This is the lower half of a streamlined cover round a drone's rear lift motor. An aluminium bridge already carries the motor and joins the boom's two tubes, so the cover only has to guide air and keep dirt out.

From the motor's axis, y forward, z from the boom's axis: the tubes are 40 mm across and end at y = 116 and −84. The bridge's underside is flat at z = −20 next to those ends. Holes of 4.2 mm, at y = 131 and −99, go up through tube and bridge from below; something should fill them and keep the tubes from turning while their glue sets. The bell is 90 mm across and open below. A controller above, round y = 53, draws its air from underneath. An upper half meets yours at z = 0.

The tubes flex in flight and must not load the cover. Keep it within 320 mm of length and 115 mm of width. 60 a year.

With no load to carry, the cover can be thin: PA12, sintered, with a 1.2 mm wall. The shape is 304 mm long and 110 mm wide, and printing needs no mould for 60 a year.

It is held only by the bridge. Two pads, 20 × 8 mm, are bonded to the flats at z = −20, just inside the tubes' ends. Two 4 mm pegs rise through the holes in tube and bridge, so pushing the cover on also sets both tubes' angle while the glue cures.

At the ends the cover closes round the tubes with 0.5 mm of clearance. A flexing tube can move there without pushing on the thin shell.

A 94 mm opening gives the bell 2 mm all round and lets the motor's air out. Five slots of 40 × 6 mm at y = 80 feed the controller. The upper edge is cut flat at z = 0 for the other half.

The part in build123d (millimetres):

```python
"""Rear nacelle. The lower half of the rear fairing. It is bonded under the bridge by two pads and two pegs; its ends float on the tubes, so it carries no load."""

import math
from build123d import *

BOOM_D = 40
FRONT_Y, REAR_Y, BOOM_SEAM = 527, -503, 200
FRONT_ROWS = [(-105, 7, -6, 5, 2), (-101, 17, -12, 11, 2.2), (-89, 29, -17, 18, 2.6), (-66, 41, -21, 24, 3), (-34, 49, -22, 27, 3.2), (0, 51, -22, 27, 3.2), (36, 48, -22, 27, 3.2),
              (72, 41, -22, 26, 3.1), (108, 32, -21, 24, 2.7), (140, 24, -20, 21, 2.2), (168, 21, -20, 20, 2), (192, 20, -20, 20, 2)]
REAR_ROWS = [(-152, 21.6, -21.6, 21.6, 2), (-130, 22.4, -21.8, 21.8, 2.1), (-102, 30, -22, 23.5, 2.6), (-70, 44, -22, 26.5, 3.2), (-35, 53, -22, 28, 3.5), (0, 55, -22, 28, 3.5),
             (35, 52, -22, 28, 3.5), (70, 43, -22, 28, 3.3), (102, 30, -22, 25, 2.7), (130, 22.4, -21.8, 22.2, 2.1), (152, 21.6, -21.6, 21.6, 2)]
PIVOT_Y = -1006
TAIL_CANT = 29
STUB_ROWS = [(0, 54, -9, 9, 8), (22, 54, -9, 9, 5), (44, 50, -11, 11, 2.6), (62, 34, -14, 14, 2.6), (71, 28.6, -15.6, 15.6, 2.5), (80, 25, -17, 17, 2.4),
             (89, 22.6, -18.1, 18.1, 2.25), (98, 21, -19, 19, 2.1), (107, 20.3, -19.6, 19.6, 2), (116, 20, -20, 20, 2)]
SHELL = 1.2
GLUE = 0.1
PLUG_GAP = 0.5
BRIDGE = [(20, -84), (35, -56), (35, 56), (20, 116)]
BRIDGE_BORE = 34
BRIDGE_UNDERSIDE = [(-84, 116, -20), (-70, 100, -17), (-48, 48, 5)]  # from y, to y, z
BRIDGE_POCKET = [(16, -76), (30, -50), (30, 52), (16, 108)]
PEG_D, PEG_IN, FAIRING_PLAY = 4, 15, 0.5  # the rear fairing's pegs clock both tubes to the bridge; its ends clear the painted tubes as they flex
MAIN_END, TAIL_START, TAIL_SEAM = REAR_Y + BRIDGE[-1][1], REAR_Y + BRIDGE[0][1], PIVOT_Y + STUB_ROWS[-1][0]
FRONT_END = FRONT_Y - FRONT_ROWS[-1][0]
BOOM_SPIGOT = 60
BUTTON_BACK = 12
BUTTON_HOLE = 8.3
CLAMP_BACK = 32
CLAMP_HOLE = 4.2
BULKHEAD_T, BULKHEAD_FLANGE, SCREW_HOLE, NACELLE_SCREW = 10, 1.5, 3, 17
SOCKET_DEPTH = BOOM_SPIGOT + BULKHEAD_FLANGE + PLUG_GAP
BULKHEAD_SCREW = SOCKET_DEPTH + BULKHEAD_T / 2
LIFT_MOTOR = (90, 83, 18, 28, 40, (15, 24, 5), 40, (8, 10))
AIR_SLOT, AIR_SLOT_Y, AIR_SLOTS = (40, 6, 11), 80, 5  # length, width, pitch: cooling air enters under each controller, and leaves by the motor's bell
BOTH = (1, -1)


def block(x0, x1, y0, y1, z0, z1):
    return Solid.make_box(abs(x1 - x0), abs(y1 - y0), abs(z1 - z0), Plane((min(x0, x1), min(y0, y1), min(z0, z1))))


def rod(a, b, d):
    way = Vector(b) - Vector(a)
    return Solid.make_cylinder(d / 2, way.length, Plane(a, z_dir=way))


def oval(y, half, low, high, full):
    """A section across Y: an ellipse at a fullness of 2, squarer above."""
    points = []
    for k in range(32):
        c, s = math.sin(k * math.pi / 16), -math.cos(k * math.pi / 16)
        r = (abs(c) ** full + abs(s) ** full) ** (-1 / full)
        points.append(Vector(half * r * c, y, (low + high) / 2 + (high - low) / 2 * r * s))
    return Wire([Edge.make_spline(points, periodic=True, parameters=list(range(33)))])


def fairing(rows, wall=0):
    """Wall is one thickness, or a list with one for each row."""
    sections, walls = [], wall if isinstance(wall, list) else [wall] * len(rows)
    for k, (y, half, low, high, full) in enumerate(rows):
        a, b = rows[max(k - 1, 0)], rows[min(k + 1, len(rows) - 1)]
        side, under, over = (walls[k] * math.hypot(1, (b[i] - a[i]) / (b[0] - a[0])) for i in (1, 2, 3))
        sections.append(oval(y, half - side, low + under, high - over, full))
    return Solid.make_loft(sections)


def along_y(y0, y1, d, x=0, z=0):
    return rod((x, y0, z), (x, y1, z), d)


def upright(z0, z1, at, d):
    return rod((*at, z0), (*at, z1), d)


def cut(*shapes):
    for shape in shapes:
        add(shape, mode=Mode.SUBTRACT)


def mouth_holes():
    """Under a boom tube's mouth, for the clamp screw and the bulkhead's screw: distance from the mouth, diameter."""
    return [(CLAMP_BACK, CLAMP_HOLE), (BULKHEAD_SCREW, SCREW_HOLE)]


def wall_holes(tube_name):
    """Holes through one wall of a boom tube: y, degrees round from below, diameter."""
    peg = PEG_D + 2 * GLUE
    return {"main": [(BOOM_SEAM - BUTTON_BACK, 180, BUTTON_HOLE), *((BOOM_SEAM - y, 0, d) for y, d in mouth_holes()), (MAIN_END + PEG_IN, 0, peg)],
            "front": [(-BUTTON_BACK, 180, BUTTON_HOLE), (-CLAMP_BACK, 0, CLAMP_HOLE), (FRONT_END - BOOM_SEAM - NACELLE_SCREW, 0, SCREW_HOLE)],
            "tail": [(BUTTON_BACK, 0, BUTTON_HOLE), *((y, 0, d) for y, d in mouth_holes()), *((TAIL_START - TAIL_SEAM - PEG_IN, s * TAIL_CANT, peg) for s in BOTH)],
            "bridge": [(BRIDGE[0][1] - PEG_IN, 0, peg), (BRIDGE[-1][1] + PEG_IN, 0, peg)]}[tube_name]


def air_slots():
    with BuildPart() as slots:
        with BuildSketch(Plane((0, AIR_SLOT_Y, -8))):
            with GridLocations(AIR_SLOT[2], 0, AIR_SLOTS, 1):
                SlotOverall(*AIR_SLOT[:2], rotation=90)
        extrude(amount=-20)
    return slots.part


def rear_room():
    """Inside the rear fairing, whose ends close round the tubes."""
    return (fairing(REAR_ROWS, SHELL) & block(-60, 60, -122, 122, -40, 40)) + along_y(-200, 200, BOOM_D + 2 * FAIRING_PLAY)


pads = [block(-10, 10, BRIDGE[k][1], BRIDGE_POCKET[k][1], -30, BRIDGE_UNDERSIDE[0][2] - GLUE / 2) for k in (0, -1)]
with BuildPart() as shell:
    add(fairing(REAR_ROWS) & block(-60, 60, -200, 200, -40, 0))
    cut(rear_room() - pads - [upright(-30, -BRIDGE_BORE / 2, (0, y), PEG_D) for y, _, _ in wall_holes("bridge")])
    cut(upright(-40, 2, (0, 0), LIFT_MOTOR[0] + 4), air_slots())

result = shell.part
```
